This piece joins a prize machine's narrow waist to the wider control band above it. Take the machine's centre as x 0, y 0 (front is -y) and the piece's underside as z 0.

- Below: the waist's walls, outer faces at x ±335 and y ±365, 1.2 mm thick, welded to the underside. Light strips 10 mm wide stick under the outer edge.
- Around: the band's walls, inner faces at x ±358.8 and y ±388.8. They come as two L-shaped halves and are welded to this piece. The front one is 1.2 mm thick and 166 high, with the coin door's opening at x 171 to 290, z 4 to 134.
- On top: two upright channels at x ±134, each 24 wide, reaching 12 mm back from the front wall's inner face, and welded to that wall and to this piece. When a player leans on the controls, each brings 250 N down and 250 N toward the rear.
- Through the middle: a prize chute, x ±144, y -358 to -80; a coin tube, x 231 to 261, y -355 to -305; and cable looms.

Dry indoor use. 500 a year.

The piece is a frame: a flat rim that ties two sets of walls together, with as large a hole as the waist allows. I cut it from 1.2 mm DC01 and fold it, to be powder coated with the welded cabinet.

It measures 717.6 x 777.6 mm, the same as the space between the band's walls. With no gap it wouldn't drop in, so the two halves of the walls are closed on it and welded. Flanges 15 mm high on the left, right and rear give room for spot welds. The front has none, because a flange there would stand where the two channels must touch the wall. Its bare edge is stitch-welded to the front wall instead, along its whole length.

The opening runs x ±325 and y -361 to 355, with 10 mm corners. That clears the chute by 3 mm and the coin tube by 6 mm at the front, and still covers the waist's walls all round, by 2.8 mm inside the front one. Outside the waist, about 24 mm of rim overhangs for the light strips.

The channels press about 20 mm outside the front waist wall, and the rim alone wouldn't hold them: 250 N x 20 mm on some 64 mm of 1.2 mm sheet gives about 325 MPa, and DC01 can yield from 140. The front edge's weld is therefore essential. Through it the front wall spreads the load. Under the coin door's opening only 4 mm of that wall is left, so I count the edge between x ±171 and, on each side, from x 290 to the waist's corner at 335: 432 mm, even about the middle. With both channels' 500 N on it, 24 mm out from the waist, the rim sees about 116 MPa. The 32 mm of wall over the opening carries the right end's share, 52 N, across the gap at about 15 MPa. The push to the rear lies in the sheet's own plane.

The model, in CadQuery:

```python
"""Band floor."""

import cadquery as cq

T = 1.2
LAP = 15  # flanges for spot welds
X, Y = 360, 390  # half width and half depth
XI, YI = X - T, Y - T
WELL_X, WELL_BACK = 325, 355  # the opening in the waist
CHUTE_Y = -219
CHUTE_D = 278
CHUTE_FRONT = CHUTE_Y - CHUTE_D / 2
ON_FLOOR = (True, True, False)

# floor with the left and right flanges
sides = (
    cq.Workplane("XY")
    .box(2 * XI, 2 * (YI - 2 * T), LAP, centered=ON_FLOOR)
    .edges("|Y and <Z")
    .fillet(2 * T)
    .cut(
        cq.Workplane("XY")
        .box(2 * (XI - T), 2 * YI, LAP, centered=ON_FLOOR)
        .edges("|Y and <Z")
        .fillet(T)
        .translate((0, 0, T))
    )
)

# floor with the back flange; the corners stay notched
back = (
    cq.Workplane("XY")
    .box(2 * (XI - 2 * T), 2 * YI, LAP, centered=ON_FLOOR)
    .edges(">Y and <Z")
    .fillet(2 * T)
    .cut(
        cq.Workplane("XY")
        .box(2 * XI, 2 * YI, LAP, centered=ON_FLOOR)
        .edges(">Y and <Z")
        .fillet(T)
        .translate((0, -T, T))
    )
)

window = (
    cq.Workplane("XY")
    .center(0, (CHUTE_FRONT - 3 + WELL_BACK) / 2)
    .rect(2 * WELL_X, WELL_BACK - (CHUTE_FRONT - 3))
    .extrude(T)
    .edges("|Z")
    .fillet(10)
)

result = sides.union(back).cut(window)
```
